This is the moving top of a flat air slide. Positions are length from its front end, width from its outer edge and height above the machine base, in mm.

It sits on an 11 wide rail, centred at width 28, top at height 14.8, with M4 threads at lengths 30 and 60. Guide bars beside it reach height 13.3; a cylinder starts at width 42.5. A fixed block, 9.6 wide and 19 high, is centred at width 7 and sweeps lengths 14.5 to 68.5. The body there is 11 high. An M6 stop screw enters from each end at width 7, height 16, and takes 530 N. A front plate brings in 141 N of push. Two M3 screws hold it at widths 17.5 and 38.5, height 17.1; its tongue, 10.8 wide and 12 long, reaches under the table with its top at height 14.8, and has an M3 thread at length 6, width 28.

Tooling of 2 kg sits at height 21 on M4 screws at lengths 14 and 49, widths 18 and 38, with 4 mm pins at width 28. Base bolts with 7 mm heads are reached through it at width 7, lengths 30 and 55. Yearly need: 3,000.

The section hardly changes along the length, so the table is extruded in 6063-T6, milled and anodised, all but the rail's seat, which stays bare to keep its fit. It is 42 mm wide and 83 mm long. Two pads carry the tooling; the strip between them is 0.4 mm lower, so the rail's screw heads stay below the tooling.

The underside lies at 13.8 mm, 0.5 mm over the guide bars. A seat 11.05 mm wide and 1 mm deep lines up the rail, with 1.8 mm of metal under the screw heads.

Over the block, the section drops to a skirt at 12 mm. A pocket 10.4 mm wide is milled into it from below and clears the block by 0.4 mm at the sides and top, under a 1.2 mm roof. It stops 7 mm short of each end, and those walls hold the M6 threads.

Two 9.5 mm holes pass the base bolts. Tooling holes take steel wire inserts, which outlast aluminium threads; a hole and a slot take the pins.

The model, in CadQuery:

```python
"""Table."""

from math import radians, tan
import cadquery as cq

LENGTH = 83
HEIGHT = 21
EDGE_R = 0.4  # corners of the extruded sections
PITCH = {2: 0.4, 2.5: 0.45, 3: 0.5, 4: 0.7, 5: 0.8, 6: 1.0}
CLEARANCE = {2: 2.4, 2.5: 2.9, 3: 3.4, 4: 4.5}
GUIDE_X = 28
RAIL_W = 11
RAIL_H = 8.8
RAIL_Z = 6
STOP_X, STOP_Z = 7, 16
ADJUSTER_D = 6
MOUNT_YS = (29, 54)
DOWEL_D, DOWEL_DEPTH, DOWEL_SLOT = 4, 4, 5  # locating hole and slot for ISO 2338 pins of 4 mm
TABLE_W, TABLE_Z, TABLE_GAP = 42, 13.8, 1
DECK_Z, PAD_GAP, TABLE_CHAMFER = 20.6, 11.4, 0.6
SKIRT_W, SKIRT_Z = 13, 12
POCKET_W, POCKET_END, POCKET_Z = 10.4, 7, 19.4
ACCESS_D = 9.5
WORK_AT, WORK_PITCH, WORK_ROWS, WORK_CSK_D = 14, 35, 20, 5.6
INSERT_D = 4.9
RAIL_SCREWS_AT = (30, 60)
RAIL_CBORE_D = 8.2
RAIL_CBORE = 4
TONGUE_SCREW_AT = 6
TONGUE_CBORE_D = 6.2
TONGUE_CBORE = 3.3
RAIL_SEAT_PLAY = 0.05  # 0.01 to 0.09 over a lot, with the seat milled to 0.03 and the rail ground to 0.01 either way
RAIL_SEAT_W, RAIL_SEAT_Z = RAIL_W + RAIL_SEAT_PLAY, RAIL_Z + RAIL_H  # 1 deep and uncoated: it lines the rail up, and backs its screws against the stop's yaw
PLATE_SCREW_PITCH, PLATE_SCREW_Z = 21, 17.1
PLATE_SCREW_THREAD = 7
PLATE_SCREW_DRILL = 8.5
WORK_HOLES = [(GUIDE_X + side * WORK_ROWS / 2, WORK_AT + k * WORK_PITCH) for k in (0, 1) for side in (-1, 1)]
ACCESS_HOLES = [(STOP_X, y + TABLE_GAP) for y in MOUNT_YS]
PLATE_SCREW_XS = (GUIDE_X - PLATE_SCREW_PITCH / 2, GUIDE_X + PLATE_SCREW_PITCH / 2)
DRILL_POINT = tan(radians(31)) / 2  # height of a 118 degree point, in diameters


def core_d(d):
    """Tap drill of a coarse thread."""
    return d - PITCH[d]


def tapped(d, thread, drill):
    """A blind tapped hole along +y, with the tap drill running on below the thread."""
    core = core_d(d)
    return (
        cq.Workplane("XY")
        .polyline([(0, 0), (d / 2, 0), (d / 2, thread), (core / 2, thread), (core / 2, drill),
                   (0, drill + DRILL_POINT * core)])
        .close()
        .revolve(360, (0, 0, 0), (0, 1, 0))
    )


# The table's extruded outline: stop cover, two pads and the strip between them
slope = HEIGHT - DECK_Z
gap0, gap1 = GUIDE_X - PAD_GAP / 2, GUIDE_X + PAD_GAP / 2
table = (
    cq.Workplane("XZ", origin=(0, LENGTH, 0))
    .polyline([(0, SKIRT_Z), (SKIRT_W, SKIRT_Z), (SKIRT_W, TABLE_Z), (TABLE_W, TABLE_Z), (TABLE_W, HEIGHT - TABLE_CHAMFER),
               (TABLE_W - TABLE_CHAMFER, HEIGHT), (gap1 + slope, HEIGHT), (gap1, DECK_Z), (gap0, DECK_Z), (gap0 - slope, HEIGHT),
               (SKIRT_W + slope, HEIGHT), (SKIRT_W, DECK_Z), (0, DECK_Z)])
    .close()
    .extrude(LENGTH)
    .edges("|Y and <X").fillet(EDGE_R)
    .edges("|Y and >X").edges("<Z").fillet(EDGE_R)
)

# Underneath: the pocket over the stop block, and the seat that locates the rail and takes the tongue
table = (
    table
    .copyWorkplane(cq.Workplane("XY", origin=(STOP_X, LENGTH / 2, POCKET_Z)))
    .slot2D(LENGTH - 2 * POCKET_END, POCKET_W, 90)
    .cutBlind(-HEIGHT)
    .copyWorkplane(cq.Workplane("XY", origin=(GUIDE_X, LENGTH / 2, RAIL_SEAT_Z)))
    .rect(RAIL_SEAT_W, LENGTH)
    .cutBlind(-HEIGHT)
)

# From above: access holes, screw seats, work threads, locating hole and slot
deck = cq.Workplane("XY", origin=(0, 0, DECK_Z))
table = (
    table
    .copyWorkplane(deck)
    .pushPoints(ACCESS_HOLES)
    .hole(ACCESS_D, HEIGHT)
    .copyWorkplane(deck)
    .pushPoints([(GUIDE_X, y) for y in RAIL_SCREWS_AT])
    .cboreHole(CLEARANCE[4], RAIL_CBORE_D, RAIL_CBORE, HEIGHT)
    .copyWorkplane(deck)
    .pushPoints([(GUIDE_X, TONGUE_SCREW_AT)])
    .cboreHole(CLEARANCE[3], TONGUE_CBORE_D, TONGUE_CBORE, HEIGHT)
    .copyWorkplane(cq.Workplane("XY", origin=(0, 0, HEIGHT)))
    .pushPoints(WORK_HOLES)
    .cskHole(INSERT_D, WORK_CSK_D, 90, HEIGHT)
    .copyWorkplane(deck)
    .pushPoints([(GUIDE_X, WORK_AT)])
    .circle(DOWEL_D / 2)
    .cutBlind(-DOWEL_DEPTH)
    .copyWorkplane(deck)
    .pushPoints([(GUIDE_X, WORK_AT + WORK_PITCH)])
    .slot2D(DOWEL_SLOT, DOWEL_D, 90)
    .cutBlind(-DOWEL_DEPTH)
)

# In the ends: adjuster threads, and the end plate's screws
table = (
    table
    .copyWorkplane(cq.Workplane("XZ", origin=(STOP_X, 0, STOP_Z)))
    .pushPoints([(0, 0)])
    .hole(ADJUSTER_D, POCKET_END + POCKET_W / 2)
    .copyWorkplane(cq.Workplane("ZX", origin=(STOP_X, LENGTH, STOP_Z)))
    .pushPoints([(0, 0)])
    .hole(ADJUSTER_D, POCKET_END + POCKET_W / 2)
)
plate_screw = tapped(3, PLATE_SCREW_THREAD, PLATE_SCREW_DRILL)
for x in PLATE_SCREW_XS:
    table = table.cut(plate_screw.translate((x, 0, PLATE_SCREW_Z)))

result = table
```
